This seal keeps rain out of an electronics cabinet on a tricycle, between the cabinet's rim and its lid. Two a year.

Datum: middle of the opening.

- The cabinet is 560 × 350 mm outside, with a flat rim 22 mm wide turned inward all round.
- Six M5 screws hold the lid, at −235, 0 and +235 mm along the front and rear, 162 mm from the middle.
- Round each screw a steel ring, 8 mm outside, keeps the lid 2 mm above the rim.
- Rim and lid are thin painted sheet, not machined flat.
- The lid comes off for service and goes back on the same seal.
- Sun, frost and rain; no pressure.

Thin sheet bows between screws up to 324 mm apart, so the seal must be soft and follow it. Closed-cell EPDM foam does that with little force, holds no water and stands sun and frost. Solid rubber would lift the lid between the screws.

The foam is 3 mm thick. The rings stop the lid at 2 mm, so it is squeezed by a third however hard the screws are tightened. That leaves 1 mm to take up waves in the sheet, and the foam is not crushed flat, so it recovers for the next closing.

The frame is 556 × 346 mm outside and 20 mm wide. It ends flush with the rim's inner edge and 2 mm short of its outer edge, so it does not bulge out. Holes of 8 mm fit round the rings, which also locate it.

It is cut in one piece, with no joints at the corners where water could enter.

CAD program (CadQuery, mm):

```python
"""Lid gasket."""

import cadquery as cq

CABINET_W = 560
CABINET_DEEP = 350
TOP_FLANGE = 22
GASKET_T = 3
LID_SCREW_X, LID_SCREW_IN = (-235, 0, 235), 13
LID_SCREWS = [(x, s * (CABINET_DEEP / 2 - LID_SCREW_IN)) for x in LID_SCREW_X for s in (-1, 1)]


def slab(w, deep, z0, z1, r):
    return (
        cq.Workplane("XY", origin=(0, 0, z0))
        .rect(w, deep)
        .extrude(z1 - z0)
        .edges("|Z")
        .fillet(r)
    )


def make_lid_gasket():
    opening = slab(CABINET_W - 2 * TOP_FLANGE, CABINET_DEEP - 2 * TOP_FLANGE, 0, GASKET_T, 4)
    screw_holes = cq.Workplane("XY").pushPoints(LID_SCREWS).circle(8 / 2).extrude(GASKET_T)
    return slab(CABINET_W - 4, CABINET_DEEP - 4, 0, GASKET_T, 4).cut(opening).cut(screw_holes)


result = make_lid_gasket()
```
